- Job: join a quadcopter motor's rotor and its propeller, and hold both in the bearings.
- Heights are from the motor's mounting face, z 0, upward.
- Bearings: bore 5 mm, at z 3 to 8 and 21 to 26; inner rings 6.9 mm outside. They are already in their housing when the shaft enters from above.
- Between the upper bearing and the rotor hub at z 28.5 there must be room for a 0.3 mm shim and an O-ring of 1 mm section, squeezed to 0.8 mm.
- Rotor hub: bore 5 H7, z 28.5 to 33.5. It must not slip when the propeller nut is turned.
- Propeller hub: bore 5.03 mm, up to z 41.5, under an M5 lock nut 7 mm high.
- Below z 3 there are 3 mm of free depth.
- Loads: 43 N upward, up to 16,200 rpm.
- Dry outdoor air, no seals; 12,000 a year.

Lift tries to pull the shaft up through its bearings, so it is held from below. The lower end stops flush with the bearing at z 3 and has an M3 thread 7 mm deep. A screw and washer there bear on the lower inner ring. The steel round the thread has 12.5 mm² of section, so 43 N makes 3.4 MPa.

The journal is 4.992 mm, so the inner rings slide on and the O-ring can preload them. A 6.8 mm collar from z 27.1 to 28.5 leaves 1.1 mm above the upper bearing, just the shim and the squeezed O-ring. It also stops the rotor hub.

The hub's seat is 5.04 mm, at least 0.028 mm over a 5 H7 bore, so the press fit holds while the nut is turned. The top runs at 5 mm to z 50, 1.5 mm above the nut. It has an M5 x 0.8 thread from z 39 to the top, drawn plain like the M3 one and cut before hardening; it starts 2.5 mm below the nut.

Stainless 420 resists damp in the open motor and hardens. The shaft is turned from both ends, hardened, then ground in one set-up so that its seats run true.

CAD program (build123d, mm):

```python
"""Motor shaft."""

from build123d import *

BEARING_BORE = 5
BEARING_W = 5
BEARING_Z = (3, 21)
STEM_TOP = BEARING_Z[1] + BEARING_W
BELL_UNDER_Z = 28.5
PROP_Z = 33.5
SHAFT_D = 5
SHAFT_PRESS_D = 5.04
SHAFT_COLLAR_D = 6.8
SHAFT_Z0 = BEARING_Z[0]
SHAFT_Z1 = 50
JOURNAL_D = BEARING_BORE - 0.008  # g6: the inner rings slide on it
SHIM_T, O_RING_ROOM = 0.3, 0.8  # each motor's shim is picked to leave the O-ring this room
COLLAR_Z = STEM_TOP + SHIM_T + O_RING_ROOM
SHAFT_TAP_DEPTH, SHAFT_DRILL_DEPTH = 7, 9


def turned(points):
    """The half section of a round piece, from (radius, z) corners."""
    with BuildSketch(Plane.XZ) as section:
        Polygon(*points, align=None)
    return section.sketch


r, journal, collar, press = SHAFT_D / 2, JOURNAL_D / 2, SHAFT_COLLAR_D / 2, SHAFT_PRESS_D / 2
with BuildPart() as shaft:
    revolve(turned([(0, SHAFT_Z0 + SHAFT_DRILL_DEPTH), (1.25, SHAFT_Z0 + SHAFT_DRILL_DEPTH), (1.25, SHAFT_Z0 + SHAFT_TAP_DEPTH), (1.5, SHAFT_Z0 + SHAFT_TAP_DEPTH), (1.5, SHAFT_Z0),
                    (journal - 0.3, SHAFT_Z0), (journal, SHAFT_Z0 + 0.3), (journal, COLLAR_Z), (collar, COLLAR_Z), (collar, BELL_UNDER_Z), (press, BELL_UNDER_Z), (press, PROP_Z - 0.5),
                    (r, PROP_Z), (r, SHAFT_Z1 - 0.5), (r - 0.5, SHAFT_Z1), (0, SHAFT_Z1)]), Axis.Z)

result = shaft.part
```
